Background: a feeder tray rises and falls 0.2 mm each way on four flat glass-epoxy leaf springs. The outer end of each leaf must be held fast on a post.

Requirements:
- The leaf is 70 mm wide and 1.2 mm thick. The 36 mm at its end are to be held; the free length starts there.
- The leaf has two 6.6 mm holes, 44 mm apart across its width, on the middle of the held length. The post below, 35 x 70 mm, has M6 threads to match, 20 deep.
- The tray's underside is 8 mm above the leaf. Nothing may come nearer to it than 1 mm at rest.
- Each leaf end passes 280 N level and 70 N upright, at 45.5 Hz.
- The grip must be even over the full width, or the leaf frets.
- Yearly need: 240.

The height decides the design: 8 mm under a moving tray, less 1 mm, leaves 7 for plate and screw heads together. The plate is 6 mm thick and its two M6 screws are countersunk flush. With less than 0.1 mm of glue under it, at least 1.9 mm stay free at rest and 1.7 with the tray at its lowest.

It covers the whole held area, 36 x 70 mm, so its straight inner edge sets where the leaf starts to bend. The corners are rounded by 2 mm.

Two screws alone would miss the even grip, even through a plate of S235 steel. Spread evenly, the force of two screws at 6 kN would bow it by about 0.036 mm midway between them, but squeeze the leaf by less than 0.001 mm; so it presses round its screws and hardly at all in the middle, where the leaf could fret. A third screw in the middle wouldn't cure this: by the same sum, three would bow the plate's ends up by about 0.06 mm against its middle. Instead, the leaf's held end is glued to plate and post with toughened epoxy over their whole faces, all roughened and degreased, and the screws are tightened while the glue is wet. What squeezes out at the inner edge is wiped off, so that the leaf still bends from a straight line. The glue fills the gaps and holds the leaf where the screws don't press, so the leaf is held fast over its full width; 280 N on the post's 35 x 70 mm alone is about 0.1 N/mm², and epoxy bears over 10. Leaf, plate and post are then replaced as one. The countersinks are 13.6 mm wide and 3.5 deep, which leaves 2.5 mm of straight hole under them. Even if the glue let go, about 6 kN a screw and a friction of 0.15 would hold 1.8 kN against 280 N, so the leaf's holes never carry load.

The plate is laser-cut, then countersunk and zinc-plated. Just before gluing, the zinc is ground off its underside, so that the glue holds on the steel itself.

CAD program (CadQuery, mm):

```python
"""Lift clamp. Its underside, z = 0, is ground bare and glued to the leaf with epoxy."""

import cadquery as cq

PACK_W = 70
CLAMP = (36, 8)
CLAMP_HOLES = 22
LIFT_CLAMP_T = 6
METRIC = {2.5: (0.45, 2.9, 4.5, 2), 3: (0.5, 3.4, 5.5, 2.5), 4: (0.7, 4.5, 7, 3), 5: (0.8, 5.5, 8.5, 4), 6: (1, 6.6, 10, 5), 8: (1.25, 9, 13, 6), 10: (1.5, 11, 16, 8)}

CLAMP_SPOTS = [(0, -CLAMP_HOLES), (0, CLAMP_HOLES)]

thread = 6
hole = METRIC[thread][1]
countersink = round(2.24 * thread + 0.2, 1)  # a countersink for ISO 10642

result = (
    cq.Workplane("XY")
    .box(CLAMP[0], PACK_W, LIFT_CLAMP_T, centered=(True, True, False))
    .edges("|Z")
    .fillet(2)
    .faces(">Z")
    .workplane(origin=(0, 0, LIFT_CLAMP_T))
    .pushPoints(CLAMP_SPOTS)
    .cskHole(hole, countersink, 90)
)
```
